Two fibre plugs, 6.25 mm apart, must be held as a pair and released together by one thumb with under 10 N. Back from their noses, each has a collar 5 mm wide from 12.1 to 13.3, a neck 3.4 mm square to 14.3, and a block 4.47 mm square at 19 that narrows 0.5° a side forward. Each plug's springy latch ends at 14.1, 2.3 wide and 6.52 above the fibre, and must swing down 20.5° about a line at 4.3, 3.07 above the fibre; nothing may reach ahead of 12.1, where the port begins, and the latch tips must not snag other cords. Finished plugs with their cords attached go in at the bench, 500,000 pairs a year; the plastic must be V-0, the mould cheap, and the moulder fills polycarbonate only in walls above 1 mm.

Plugs with cords attached cannot be threaded through a ring, so the clip has two jaws open to the sides. Everything is drawn along the plugs' axis, so the mould needs no slides. The jaws, 0.53 to 0.60 mm thick, and the 0.4 mm trigger call for PA6 V0.

The jaws are 4.53 mm high at the root and 4.39 at the tips, so the tips pinch the blocks and keep the plugs level. Lips close the mouth to 3.87 mm. A rib, 0.9 mm long, sits in the necks and carries push and pull, and a 1.19 mm tongue fills the gap between the collars.

The trigger is 8.6 mm wide, rises from the rear edge and reaches 1.4 mm forward over both latch tips, which also shields them. Its front edge swings on a radius of about 6.6 mm and comes no nearer the port than about 12.2. The upper jaws start at 15, which leaves room for the latch tips to come down.

CAD program (CadQuery, mm):

```python
"""Duplex clip. Its origin lies midway between the two noses."""

import cadquery as cq
from math import cos, radians, sin, tan

DRAFT = 0.5
GAP = 0.03  # a side, at the jaws' roots and beside the tongue
PLAY = 0.2  # from the port back to the tongue; the rib has a quarter of it at each end
PITCH = 6.25
FRAME = 4.47
FRAME_LEN = 12.1
CATCH_X = 8.6
EAR_TOP = 5.05
ROOT_TOP = 5.65 - FRAME / 2
HOUSING_LEN = 13.3
COLLAR_W = 5
LATCH_T, LATCH_ANGLE, KNEE_X = 0.7, 15, 4.6
TIP_X = 14.1
TAB_T = EAR_TOP - ROOT_TOP + LATCH_T - (CATCH_X - KNEE_X) * tan(radians(LATCH_ANGLE))
BLOCK_X, BLOCK_R, PLUG_LEN = 14.3, 0.15, 19
JAW = FRAME - 0.08  # the jaws' tips pinch the rear bodies, so that the noses stay level and parallel
JAW_ROOT = FRAME + 2 * GAP  # their roots, which cannot give, stand clear
CLIP_WALL, CLIP_R, LIP, LEAD_IN, UPPER_JAW_X = 0.6, 0.9, 0.3, 0.35, 15
CLIP_H, RIB_END = JAW + 2 * CLIP_WALL, BLOCK_X - PLAY / 4
RIB_W, RIB_H, TONGUE_W = 2.6, 3, PITCH - COLLAR_W - 2 * GAP
TRIGGER_W, TRIGGER_T, TRIGGER_X, TRIGGER_ANGLE, TRIGGER_R = 8.6, 0.4, 12.7, 12, 1.2


def on_latch(x, above=0):
    """A point on the latch's rising underside, or so far above it."""
    return x, ROOT_TOP - LATCH_T + (x - KNEE_X) * tan(radians(LATCH_ANGLE)) + above


def on_trigger(x, above=0):
    """A point on the trigger's underside, which just clears the latch's rounded tip, or so far above it."""
    a = radians(TRIGGER_ANGLE)
    return x, on_latch(TIP_X, TAB_T)[1] + above / cos(a) + (TIP_X - x) * tan(a)


def rear_plane():
    """A fresh workplane on the clip's rear end."""
    return cq.Workplane("YZ", origin=(PLUG_LEN, 0, 0))


outline = cq.Sketch().rect(PITCH + CLIP_H, CLIP_H).vertices().fillet(CLIP_R).reset()
clip = rear_plane().placeSketch(outline).extrude(RIB_END - PLUG_LEN, taper=DRAFT)

# Two jaws, open to the sides, whose lips snap over the rear bodies
inner, outer = (PITCH - FRAME) / 2, (PITCH + FRAME) / 2
jaw = (
    cq.Sketch()
    .polygon([
        (inner, -JAW_ROOT / 2),
        (outer, -JAW / 2),
        (outer, JAW / 2),
        (inner, JAW_ROOT / 2),
        (inner, -JAW_ROOT / 2),
    ])
    .vertices()
    .fillet(BLOCK_R)
    .reset()
)
cavity = rear_plane().placeSketch(jaw).extrude(RIB_END - PLUG_LEN, taper=DRAFT)
lip, flare = FRAME / 2 - LIP, (PITCH + CLIP_H) / 2 - LEAD_IN
mouth = (
    rear_plane()
    .moveTo(PITCH / 2, 0)
    .rect(flare + 1 - PITCH / 2, 2 * lip, centered=(False, True))
    .extrude(RIB_END - PLUG_LEN, taper=DRAFT)
)
lead_in = (
    rear_plane()
    .polyline([(flare - lip, 0), (flare + 1, -lip - 1), (flare + 1, lip + 1)])
    .close()
    .extrude(RIB_END - PLUG_LEN, taper=DRAFT)
)
for tool in (cavity, mouth, lead_in):
    clip = clip.cut(tool).cut(tool.mirror("XZ"))

# The upper jaws start further back, to let the latches' tips down
clip = clip.cut(
    cq.Workplane("XY", origin=(UPPER_JAW_X - PLUG_LEN, 0, RIB_H / 2))
    .box(PLUG_LEN, 3 * PITCH, CLIP_H, centered=(False, True, False))
)

# The middle wall runs on as a rib in the necks, which pushes and pulls the plugs, and a tongue between the collars
for start, width in ((HOUSING_LEN + PLAY / 4, RIB_W), (FRAME_LEN + PLAY, TONGUE_W)):
    clip = clip.union(
        cq.Workplane("XY", origin=(start, 0, 0))
        .box(RIB_END - start, width, RIB_H, centered=(False, True, True))
    )

# Trigger, over both latches; through its whole stroke it stays behind the frame that enters the port
root = PLUG_LEN - TRIGGER_T
foot_z = (JAW + CLIP_WALL) / 2
bend_in, bend_out = on_trigger(root), on_trigger(PLUG_LEN, TRIGGER_T)
trigger = (
    cq.Workplane("XZ")
    .polyline([
        (root, foot_z),
        bend_in,
        on_trigger(TRIGGER_X),
        on_trigger(TRIGGER_X + TRIGGER_T * sin(radians(TRIGGER_ANGLE)), TRIGGER_T),
        bend_out,
        (PLUG_LEN, foot_z),
    ])
    .close()
    .extrude(TRIGGER_W / 2, both=True)
    .edges(cq.selectors.NearestToPointSelector((bend_in[0], 0, bend_in[1])))
    .fillet(TRIGGER_R)
    .edges(cq.selectors.NearestToPointSelector((bend_out[0], 0, bend_out[1])))
    .fillet(TRIGGER_R + TRIGGER_T)
    .faces("<X")
    .edges("|Y")
    .fillet(TRIGGER_T / 3)
)
clip = (
    clip.union(trigger)
    .edges("|Y")
    .edges(cq.selectors.NearestToPointSelector((root, 0, CLIP_H / 2)))
    .fillet(TRIGGER_T)
)

result = clip
```
